A small spray pump has to hang behind the tank of a drone, below the edge of its hub plate.

Datum: centre of the hub plate's underside; y rearward, z up, all in mm.

- The plate is 3 thick and ends at y = 205. It offers two M4 clearance holes at (±25, 176).
- The pump's foot faces up at z = −35. It has four M4 threads, 8 deep, at (±30, 223) and (±30, 257).
- Pump and flow meter weigh 0.42 kg together, centred near y = 265. They shake with the motor and the rotors.
- The tank's roof lies in front and below, and must stay clear.
- Spray, rain and rinsing water reach everything here.
- The pump should come off without opening the hub's floor.
- Build rate: 30 a year.

The pump's threads lie beyond the plate's edge and 35 mm lower, so the bracket is a step: a flange under the plate, a web down and a flange out over the pump. One strip with two opposite bends does that. I cut it by laser from 3 mm 5052-H32, which bends at a 3 mm inner radius without cracking, and anodise it.

Strength is no issue. The weight bends the upper flange with 0.42 × 9.81 × 0.089 = 0.37 N m, or about 4 MPa beside the screw holes. The 3 mm thickness and 76 mm width are there for stiffness against shaking.

The web stands at y = 196, close behind the plate's screws, which keeps the upper flange short. The lower flange runs to y = 266, past the last pump screws. All six holes have M4 clearance and lie well away from the bends, so bending doesn't distort them. The pump unscrews from the lower flange, and the bracket stays on the hub.

The part in FreeCAD (millimetres):

```python
"""Pump bracket."""

import FreeCAD as App
import Part
from FreeCAD import Vector

UP, DOWN = Vector(0, 0, 1), Vector(0, 0, -1)
SIDES = (1, -1)
CLEAR = {3: 3.4, 4: 4.5, 5: 5.5, 6: 6.4}
ARM_Z = 449
PLATE, GAP = 3, 50
FLOOR_Z = ARM_Z - GAP / 2
BELLY_Z = FLOOR_Z - PLATE
PUMP_Y, PUMP_Z, PUMP_HANG, PUMP_SCREW = 265, 355, 31, (30, (-42, -8))
BRACKET_W, BRACKET_WEB_Y, BRACKET_FROM, BRACKET_TO, BRACKET_SCREW = 76, 196, 164, 266, (25, 176)
BRACKET_T, BRACKET_R = 3, 3
BRACKET_DROP = BELLY_Z - BRACKET_T - PUMP_Z - PUMP_HANG

BRACKET_HOLES = [(s * BRACKET_SCREW[0], BRACKET_SCREW[1]) for s in SIDES]
PUMP_HOLES = [(s * PUMP_SCREW[0], y) for s in SIDES for y in PUMP_SCREW[1]]


def hole(at, along, d, depth):
    return Part.makeCylinder(d / 2, depth, at, along)


def bent(outline, width):
    """Sheet with an outline of square corners (y, z, radius), and so wide along x."""
    corners = [Vector(-width / 2, y, z) for y, z, r in outline]
    starts, ends, arcs = [], [], []
    for i, corner in enumerate(corners):
        r = outline[i][2]
        back = (corners[i - 1] - corner).normalize() * r
        ahead = (corners[(i + 1) % len(corners)] - corner).normalize() * r
        starts.append(corner + back)
        ends.append(corner + ahead)
        if r:
            center = corner + back + ahead
            middle = center + (corner - center).normalize() * r
            arcs.append(Part.Arc(starts[i], middle, ends[i]).toShape())
        else:
            arcs.append(None)

    edges = []
    for i, arc in enumerate(arcs):
        edges.append(Part.LineSegment(ends[i - 1], starts[i]).toShape())
        if arc:
            edges.append(arc)
    return Part.Face(Part.Wire(edges)).extrude(Vector(width, 0, 0))


top, low = -BRACKET_T / 2, -BRACKET_T / 2 - BRACKET_DROP
half = BRACKET_T / 2
inner, outer = BRACKET_R, BRACKET_R + BRACKET_T
part = bent(
    [
        (BRACKET_FROM, top + half, 0),
        (BRACKET_WEB_Y + half, top + half, outer),
        (BRACKET_WEB_Y + half, low + half, inner),
        (BRACKET_TO, low + half, 0),
        (BRACKET_TO, low - half, 0),
        (BRACKET_WEB_Y - half, low - half, outer),
        (BRACKET_WEB_Y - half, top - half, inner),
        (BRACKET_FROM, top - half, 0),
    ],
    BRACKET_W,
)
for x, y in BRACKET_HOLES:
    part = part.cut(hole(Vector(x, y, 0), DOWN, CLEAR[4], BRACKET_T))
for x, y in PUMP_HOLES:
    part = part.cut(hole(Vector(x, PUMP_Y + y, low - BRACKET_T), UP, CLEAR[4], 2 * BRACKET_T))

result = part
Part.show(result)
```
